Each drive wheel of a floor robot swings on an arm that is also a gear case, open on its outer side; this piece closes it against dust and carries the outer ends of what turns inside. From the axle's centre on the open face, the 1.6 mm case wall runs round radius 21.5 there and 14.8 at the pivot 55.2 mm ahead, with screw bosses at (38, ±19.2) and (−16.7, ±16.7); a 6 mm nylon axle end stands 2.2 mm out, 2 mm steel pins at 23.2 and 41.2 mm ahead stand 3.2 mm out, the gears on them end 0.4 mm inside, and the motor pinion at the pivot, which mustn't creep off its shaft, ends 4.2 mm inside. The axle loads its seat with up to 18 N and a pin with 15 N, a chassis guide 2.5 mm outside the face at the pivot limits side play, nothing may stand out beyond 4.7 mm, and the 200,000 a year are half left, half right, on mirrored arms.

Acetal lets the nylon axle run directly in the moulding: 18 N / (6 × 1.4 mm) is about 2 MPa, so no bush is needed. Everything lies symmetrically about the arm's centreline, so one injection mould serves both hands.

The plate is 1.8 mm thick. Blind seats for axle and pins sit in bosses 2.5 mm high, which keeps grease in and ends 4.3 mm outside the face. A lip 1.2 mm deep enters the case with 0.15 mm of clearance; it is the only dust seal. The pins enter their seats first and, with 0.06 mm of play all round, locate the cover.

At the pivot a collar reaches inward and stops 0.5 mm above the pinion, so the pinion can't leave its shaft. Outside, a 0.4 mm pad faces the chassis guide with 0.3 mm of play and takes the arm's side thrust on a small spot. Four 2.2 mm screws hold the cover.

The part in CadQuery (millimetres):

```python
"""Arm cover. The origin is on the axle's line, x runs ahead to the pivot and z outward; the case's open face is at z = 11.8."""

import math
import cadquery as cq

DRAFT = 0.6
SMALL_SCREW = 2.2
PIN_D = 2  # ISO 2338
LEAD_IN = 0.4  # chamfer of bores and shaft ends
CASE_DEPTH = 11.8
COVER_T = 1.8
GEAR_END = 11.4
GEAR_PIN_L, GEAR_PIN_Z = 14, 1
WHEEL_STAGES = [(0.5, 12, 44), (0.6, 12, 48), (0.8, 12, 46)]  # module, pinion, wheel: 56 to 1
WHEEL_SPANS = [m * (a + b) / 2 for m, a, b in WHEEL_STAGES]
PIVOT_Y = sum(WHEEL_SPANS)
WHEEL_PINS = [(PIVOT_Y - WHEEL_SPANS[0], 0), (WHEEL_SPANS[2], 0)]
WHEEL_PLANE = 7.9  # between the two planes of gears
ARM_R = 21.5
SLEEVE_R = 14.5
ARM_EARS = [(38, 19.2), (38, -19.2), (-16.7, 16.7), (-16.7, -16.7)]

OUTER = CASE_DEPTH + COVER_T
PIN_BORE = PIN_D + 0.12
JOURNAL_BORE = 6.15


def level(z):
    return cq.Workplane("XY", origin=(0, 0, z))


def arm_outline(inset):
    """A band stretched round the axle's and the pivot's circles, on the case's open face."""
    ra, rb = ARM_R - inset, SLEEVE_R + 0.3 - inset
    c = (ra - rb) / PIVOT_Y
    s = math.sqrt(1 - c**2)
    return (
        level(CASE_DEPTH)
        .moveTo(ra * c, -ra * s)
        .lineTo(PIVOT_Y + rb * c, -rb * s)
        .threePointArc((PIVOT_Y + rb, 0), (PIVOT_Y + rb * c, rb * s))
        .lineTo(ra * c, ra * s)
        .threePointArc((-ra, 0), (ra * c, -ra * s))
        .close()
    )


# A plate with screw ears, and a lip that enters the case
cover = arm_outline(0).extrude(COVER_T)
cover = cover.union(level(CASE_DEPTH).pushPoints(ARM_EARS).circle(5.4 / 2).extrude(COVER_T))
lip = arm_outline(1.75).extrude(-1.2).cut(arm_outline(2.95).extrude(-1.2))
cover = cover.union(lip)

# Bosses over the pins, the journal and the pivot
cover = (
    cover.union(level(OUTER).pushPoints(WHEEL_PINS).circle(5 / 2).extrude(2.5))
    .union(level(OUTER).circle(9 / 2).extrude(2.5))
    .union(level(OUTER).center(PIVOT_Y, 0).circle(5 / 2).extrude(0.4))
    .union(level(GEAR_END + 0.2).pushPoints(WHEEL_PINS).circle(4.4 / 2).extrude(CASE_DEPTH - GEAR_END - 0.2))
)

# A collar that keeps the pinion on its shaft
collar_end = WHEEL_PLANE - 0.3 + 0.5
slope = (CASE_DEPTH - collar_end) * math.tan(math.radians(DRAFT))
collar = (
    cq.Workplane("XZ", origin=(PIVOT_Y, 0, 0))
    .polyline(
        [
            (3.2 / 2, CASE_DEPTH),
            (5.6 / 2, CASE_DEPTH),
            (5.6 / 2 - slope, collar_end),
            (3.2 / 2 + slope, collar_end),
        ]
    )
    .close()
    .revolve(360, (0, 0), (0, 1))
)
cover = cover.union(collar)

# Blind seats for the pins and the journal, and the screw holes
pin_seat_end = GEAR_PIN_Z + GEAR_PIN_L + 0.1
cover = (
    cover.cut(level(GEAR_END).pushPoints(WHEEL_PINS).circle(PIN_BORE / 2).extrude(pin_seat_end - GEAR_END))
    .cut(level(GEAR_END).circle(JOURNAL_BORE / 2).extrude(OUTER + 0.7 - GEAR_END))
    .cut(level(GEAR_END).pushPoints(ARM_EARS).circle((SMALL_SCREW + 0.4) / 2).extrude(OUTER + 1 - GEAR_END))
)

# Lead-ins at the mouths of the seats
cover = (
    cover.edges("%CIRCLE")
    .filter(
        lambda e: e.Center().z < CASE_DEPTH + 0.1
        and min(abs(e.radius() - PIN_BORE / 2), abs(e.radius() - JOURNAL_BORE / 2)) < 0.001
    )
    .chamfer(LEAD_IN)
)

result = cover
```
